This plate joins a camera gimbal to a drone's belly and comes off by hand. Origin at its centre, on the flat belly face; x across, y rearward.

**Belly side:** M4 threads at (±50, ±50) for thumb screws. Four hanger pins, 4 mm thick with 7 mm heads, at (±27, −40) and (±33, 40); the heads begin 8 mm down. The gimbal must hang on them, unplugged, while the screws go in. A 14 mm round connector with a flat 6 mm to the rear of its centre sits at the origin; its nose enters the aircraft by 2.8 mm.

**Gimbal side:** two feet screw on with M3 at (±39, ±8). Three M2 screws lower down, at (0, −21.5) and (±18.6, 10.75), are driven through the plate.

The gimbal weighs 1.2 kg; allow 3 g on landing. One per aircraft, 120 a year.

The 3 g landing puts only 1.2 × 9.81 × 3 = 35 N on the plate, about 9 N at each corner. A flat 3 mm sheet of 6061 is ample, and also gives the M3 threads for the feet six turns. It is laser-cut, 116 mm square.

Four keyholes take the hangers: an 8 mm entry, then an 8 mm slide in a 4.4 mm slot. Hanging, the plate drops 8 − 3 = 5 mm, so the connector's 2.8 mm nose is clear of its socket until the thumb screws lift it. The front and rear pairs have different spacings, so the gimbal goes on only one way round.

The centre hole has a flat that clocks the connector. Three 5.5 mm holes let the lower screws and their driver through. Two windows of 36 × 22 mm save 12 g.

CAD program (CadQuery, mm):

```python
"""Mount plate. z = 0 is the gimbal side; the belly face, on which the brief has its origin, is z = 3."""

import math
import cadquery as cq

CLEAR = {2: 2.4, 2.5: 2.9, 3: 3.4, 4: 4.5}
RIM_PCD = 43
RIM_ANGLES = (60, 180, 300)
PAYLOAD_PLUG = 14
PAYLOAD_FLAT = 6
HANGERS, HANGER, KEYHOLE = [(s * x, y) for x, y in ((27, -40), (33, 40)) for s in (-1, 1)], (4, 10, 7, 3), 8  # shoulder and head: diameter, length; the slide
MOUNT_T = 3
MOUNT_W = 116
MOUNT_PITCH = 100
FOOT_SCREWS = [(39, -8), (39, 8)]


def polar(r, angle):
    return r * math.cos(math.radians(angle)), r * math.sin(math.radians(angle))


def rim_holes():
    return [polar(RIM_PCD / 2, a) for a in RIM_ANGLES]


def flatted(r, flat):
    x = math.sqrt(r**2 - flat**2)
    return cq.Workplane("XY").moveTo(-x, flat).threePointArc((0, -r), (x, flat)).close()


def pan_screws():
    return [(y, x) for x, y in rim_holes()]


windows = (
    cq.Workplane("XY")
    .pushPoints([(0, -41), (0, 41)])
    .rect(36, 22)
    .extrude(MOUNT_T)
    .edges("|Z")
    .fillet(8)
)

plate = (
    cq.Workplane("XY")
    .box(MOUNT_W, MOUNT_W, MOUNT_T, centered=(True, True, False))
    .edges("|Z")
    .fillet(8)
    .cut(windows)
    .pushPoints([(x, y - KEYHOLE / 2) for x, y in HANGERS])
    .slot2D(KEYHOLE + HANGER[0] + 0.4, HANGER[0] + 0.4, 90)
    .cutBlind(MOUNT_T)
    .pushPoints([(x, y - KEYHOLE) for x, y in HANGERS])
    .circle(HANGER[2] / 2 + 0.5)
    .cutBlind(MOUNT_T)
    .pushPoints(pan_screws())
    .circle(2.75)  # lets the pan screws and their driver through
    .cutBlind(MOUNT_T)
    .cut(flatted(PAYLOAD_PLUG / 2 + 0.1, PAYLOAD_FLAT + 0.1).extrude(MOUNT_T))
    .rarray(MOUNT_PITCH, MOUNT_PITCH, 2, 2)
    .circle(CLEAR[4] / 2)
    .cutBlind(MOUNT_T)
    .pushPoints([(s * x, y) for x, y in FOOT_SCREWS for s in (-1, 1)])
    .circle(1.5)  # M3
    .cutBlind(MOUNT_T)
)

result = plate
```
